Each replaceable needle of an ionizer gets its high voltage, about 4 kV at very little current, through a spring contact on a circuit board. The board is 1.6 mm thick, and a 2 mm hole for the contact lies 15 mm to the side of the needle's axis. The needle's blunt tail, 1.5 mm in diameter, ends 5 mm above the board's face. It arrives end-on, turns 45° as the user locks it, and keeps 0.1 mm of end play. The contact should press on it with about 1 N and stay put when the needle is out. Rooms are at 5 to 40 °C. With four needles in each balance, the yearly need is 12,000.

A leaf of phosphor bronze, 0.2 mm thick and 4 mm wide, is both spring and conductor, and it solders well. It is cut from strip and bent.

From the hole a foot runs 5 mm along the board. The leaf then climbs to a flat 5 mm up, which passes 2.5 mm beyond the needle's axis, so the tail lands on flat metal and can turn there.

The needle presses 10 mm out from the foot's bend. There 1 N sinks the leaf by 1.4 mm through the climb and the flat, and by 0.6 mm more because the foot, held only at the hole, bends too: about 0.5 N/mm. The shape is the one with a needle in place; the free leaf is set about 2 mm higher to press with 1 N. That bends it to roughly 375 MPa, so the strip must be hard-rolled.

The foot turns the load into a 1 x 10 / 5 = 2 N pull on the solder. There the leaf narrows to a 1.2 mm leg that passes the hole and stands 1 mm out behind for soldering.

The model, in build123d:

```python
"""Contact."""

from build123d import *

CONTACT_T, CONTACT_W, CONTACT_PATH = 0.2, 4, [(15, -2.6), (15, 0.1), (10, 0.1), (4, 4.9), (-2.5, 4.9)]
ADD = Mode.ADD
CUT = Mode.SUBTRACT


def level(z):
    return Plane.XY.offset(z)


def across(y):
    """Sketches in x and z; depth runs toward the front."""
    return Plane.XZ.offset(-y)


def rect(u0, u1, v0, v1, r=0):
    return [(u0, v0, r), (u1, v0, r), (u1, v1, r), (u0, v1, r)]


def outline(corners, inset=0):
    """A sketch through corners (u, v) or (u, v, radius)."""
    with BuildSketch() as sketch:
        with BuildLine():
            Polyline(*[c[:2] for c in corners], close=True)
        make_face()
        for u, v, r in (c for c in corners if len(c) == 3 and c[2]):
            fillet(sketch.vertices().sort_by_distance((u, v, 0))[0], r)
        if inset:
            offset(amount=-inset, kind=Kind.INTERSECTION)
    return sketch.sketch


def pad(plane, shape, depth, draft=0, mode=ADD):
    """Extrudes corners or a sketch from a plane; the draft narrows it on its way."""
    for face in (outline(shape) if isinstance(shape, list) else shape).faces():
        solid = Solid.extrude(face, (0, 0, depth))
        if draft:
            flanks = solid.faces().filter_by(Plane.XY, reverse=True)
            solid = solid.draft(flanks, Plane.XY, draft if depth > 0 else -draft)
        add(plane * solid, mode=mode)


def bent(path, t, r):
    """The section of sheet t thick along a middle line, with inside radius r."""
    points = [Vector(p) for p in path]
    ways = [(b - a).normalized() for a, b in zip(points, points[1:])]
    left, right = [], []
    for p, a, b in zip(points, ways[:1] + ways, ways + ways[-1:]):
        mitre = (a + b).rotate(Axis.Z, 90) * (t / 2 / (1 + a.dot(b)))
        turn = a.cross(b).Z
        radii = (0, 0) if a == b else (r, r + t) if turn > 0 else (r + t, r)
        left.append(((p + mitre).X, (p + mitre).Y, radii[0]))
        right.append(((p - mitre).X, (p - mitre).Y, radii[1]))
    return left + right[::-1]


with BuildPart() as leaf:
    pad(across(CONTACT_W / 2), bent(CONTACT_PATH, CONTACT_T, 0.6), CONTACT_W)
    for s in (1, -1):  # leaves a narrow leg that is soldered through the board
        pad(level(1), rect(14.2, 16, s * 0.6, s * CONTACT_W), -5, mode=CUT)

result = leaf.part
```
